Each axis of our microscope stage is driven by a piezo plate that vibrates and pushes a ceramic tip along a bar. Visitors stand beside it, so it must work well above hearing.

The plate floats in a plastic carrier whose pocket is 37 mm long, 19 mm deep from its open front and 4.1 mm high under the lid. Its two back corners are rounded at 1.5 mm radius. The tip, 4 × 4 mm at its base, is bonded to the middle of the long front edge, which sits 1 mm inside the carrier's front. Two springs of 21 N each press on the back edge, 9 mm either side of the middle. A third, also 21 N, pushes one end against the pocket's opposite wall. The plate must be able to back off 2 mm while the guides are set.

The controller supplies 120 V peak to peak to either of two drive leads against a common one. The leads are soldered to the plate. The lid is open over the two drive joints. The common joint is underneath, in the middle of a lengthwise groove in the pocket's floor, 2.5 mm wide and 1 mm deep. Thrust is 7 N. Two per stage, 400 a year.

A plain block of PZT, 36 × 16 × 4 mm, does this job. It has no holes or steps, because it is pressed, fired and ground, and any notch would disturb the vibration and start cracks.

The 16 mm width sets the pitch. Sound travels at about 3,400 m/s in PZT, so half a wave across the width gives 3,400 / (2 × 0.016) = 106 kHz, five times the limit of hearing. The exact resonance is to be measured.

The 36 mm length leaves room for two silver drive electrodes side by side on top, with the common one underneath. Driving one or the other reverses the motion.

The sizes also let the plate float. It has 1 mm free at the sprung end, 2 mm behind for backing off, and 0.1 mm under the lid, so the lid does not clamp it. In the pocket as given, though, it cannot back off the full 2 mm. Its square corner meets the pocket's rounded back corner after 2 − 1.5 = 0.5 mm, and the common lead's joint meets the side of its groove after 1.25 mm at most. The carrier's designer is therefore asked for two changes: to clear both back corners of the pocket down to its floor with a 3 mm cutter, centred where the walls would meet, and to widen the groove by 2 mm towards the back, to 4.5 mm. The plate then backs off the full 2 mm to the pocket's back wall, and the middle of the joint is still 1.25 + 2 − 2 = 1.25 mm from the groove's side. The plate itself stays a plain block. The tip's base carries 42 N on 4 × 4 mm, or 2.6 MPa, which is little for a ceramic in compression.

CAD program (build123d, mm):

```python
"""Piezo plate.

x = 0 is the plate's middle, y = 0 the centre line of the guide that carries the bar, 11.5 before the carrier's front, and z = 6 the floor of the carrier's pocket.
"""

from build123d import *

RAIL_W = 9
BAR_T = 1.5
TIP_H = 2
PIEZO = (36, 16, 4)
PIEZO_Z = 6
PIEZO_W = RAIL_W + BAR_T + TIP_H


def block(xs, ys, zs, r=0, at=Pos(), mode=Mode.ADD):
    """A box with rounded upright edges; a side is a range, or a width about 0."""
    (x0, x1), (y0, y1) = (sorted(v) if isinstance(v, tuple) else (-v / 2, v / 2) for v in (xs, ys))
    with BuildSketch(Plane(at * Pos((x0 + x1) / 2, (y0 + y1) / 2, zs[0]))) as plan:
        RectangleRounded(x1 - x0, y1 - y0, r) if r else Rectangle(x1 - x0, y1 - y0)
    extrude(plan.sketch, zs[1] - zs[0], mode=mode)


with BuildPart() as part:
    block(PIEZO[0], (PIEZO_W, PIEZO_W + PIEZO[1]), (PIEZO_Z, PIEZO_Z + PIEZO[2]))

result = part.part
```
